An axial fan stands in a rectangular duct. A partition is needed that holds its flange and stops air from running back round it.

- Duct: 720 mm wide and 780 mm high inside, with the fan's axis in the middle.
- Fan: 630 mm bore. Its flange is 706 mm across and lies against the upstream face, with eight holes for M8 bolts on a 680 mm circle, the first 22.5° from horizontal.
- The fan is fitted and removed from upstream. Nobody can reach the downstream side.
- Two rails on the duct's floor, 55 mm wide, 35 mm high and 165 mm either side of the axis, end against the upstream face and carry the fan's 31.5 kg.
- Air slots in one side wall begin 50 mm downstream of that face and must stay open.
- Loads: 200 Pa across the partition, and 17 N m of motor torque at starting.
- Damp outdoor air, -20 to 50 °C.
- 200 a year.

The partition fills the duct, so it is a shallow pan of 720 x 780 mm, laser cut from 2 mm galvanised sheet and folded on all four sides. The 25 mm flanges give a lap for welding to the duct and stiffen the edges. They point downstream: the upstream face stays flat for the fan's flange and the ends of the rails, and the flanges still end 25 mm before the air slots.

The opening matches the fan's 630 mm bore, so no edge stands in the stream. At the narrowest place 45 mm of sheet is left beside it.

The eight holes on the 680 mm circle are 10.5 mm, for M8 clinch nuts pressed in from downstream. The nuts stay put when the duct is closed, and the fan can be unbolted from the inlet alone. The load on the sheet is small: 200 Pa x 0.72 x 0.78 m = 112 N over fan and partition together, as the rails carry the weight.

The model, in FreeCAD:

```python
"""Fan bulkhead."""

import math
import FreeCAD as App
import Part
from FreeCAD import Vector

STOUT = 2
CLINCH = {5: (8.7, 2, 6.4), 6: (11, 4, 8.7), 8: (12.7, 5.5, 10.5)}  # body across, body high, hole
DUCT_W = 720
DUCT_H = 780
BULKHEAD_FLANGE = 25
FAN_D = 630
FAN_CIRCLE = 680
FAN_BOLT_COUNT = 8
FAN_ANGLES = [2 * math.pi * (k + 0.5) / FAN_BOLT_COUNT for k in range(FAN_BOLT_COUNT)]
FAN_HOLES = [Vector(math.cos(a), math.sin(a), 0) * (FAN_CIRCLE / 2) for a in FAN_ANGLES]


def flange(start, end, t, height, way=-1):
    """A square fold on the edge of a sheet that lies under z = 0, left of the line from start to end. The height is outside; way 1 folds it up. The inside radius is one thickness."""
    along = end - start
    outward = Vector(along.y, -along.x, 0).normalize()
    tip = height - t if way > 0 else -height
    outer = -t / 2 - way * t / 2
    inner = -t / 2 + way * t / 2
    centre = outer + way * 2 * t
    c = math.sqrt(0.5)

    def at(x, z):
        return start + outward * x + Vector(0, 0, z)

    section = Part.Wire([
        Part.Arc(at(0, outer), at(2 * t * c, centre - way * 2 * t * c), at(2 * t, centre)).toShape(),
        Part.LineSegment(at(2 * t, centre), at(2 * t, tip)).toShape(),
        Part.LineSegment(at(2 * t, tip), at(t, tip)).toShape(),
        Part.LineSegment(at(t, tip), at(t, centre)).toShape(),
        Part.Arc(at(t, centre), at(t * c, centre - way * t * c), at(0, inner)).toShape(),
        Part.LineSegment(at(0, inner), at(0, outer)).toShape(),
    ])
    return Part.Face(section).extrude(along)


def pan(width, height, t, depth=0, sides="", way=-1):
    """A sheet of those outside sizes under z = 0, folded at the sides named: Left, Right, Top, Bottom."""
    left, right = -width / 2 + 2 * t * ("L" in sides), width / 2 - 2 * t * ("R" in sides)
    bottom, top = -height / 2 + 2 * t * ("B" in sides), height / 2 - 2 * t * ("T" in sides)
    corners = [Vector(left, bottom, 0), Vector(right, bottom, 0), Vector(right, top, 0), Vector(left, top, 0)]
    piece = Part.Face(Part.makePolygon(corners + corners[:1])).extrude(Vector(0, 0, -t))
    flanges = [
        flange(start, end, t, depth, way)
        for side, start, end in zip("BRTL", corners, corners[1:] + corners[:1])
        if side in sides
    ]
    if flanges:
        piece = piece.multiFuse(flanges).removeSplitter()
    return piece


piece = pan(DUCT_W, DUCT_H, STOUT, BULKHEAD_FLANGE, "LRTB")
below = Vector(0, 0, -2 * STOUT)
holes = [Part.makeCylinder(FAN_D / 2, 3 * STOUT, below)]
holes += [Part.makeCylinder(CLINCH[8][2] / 2, 3 * STOUT, point + below) for point in FAN_HOLES]

result = piece.cut(Part.makeCompound(holes))
Part.show(result)
```
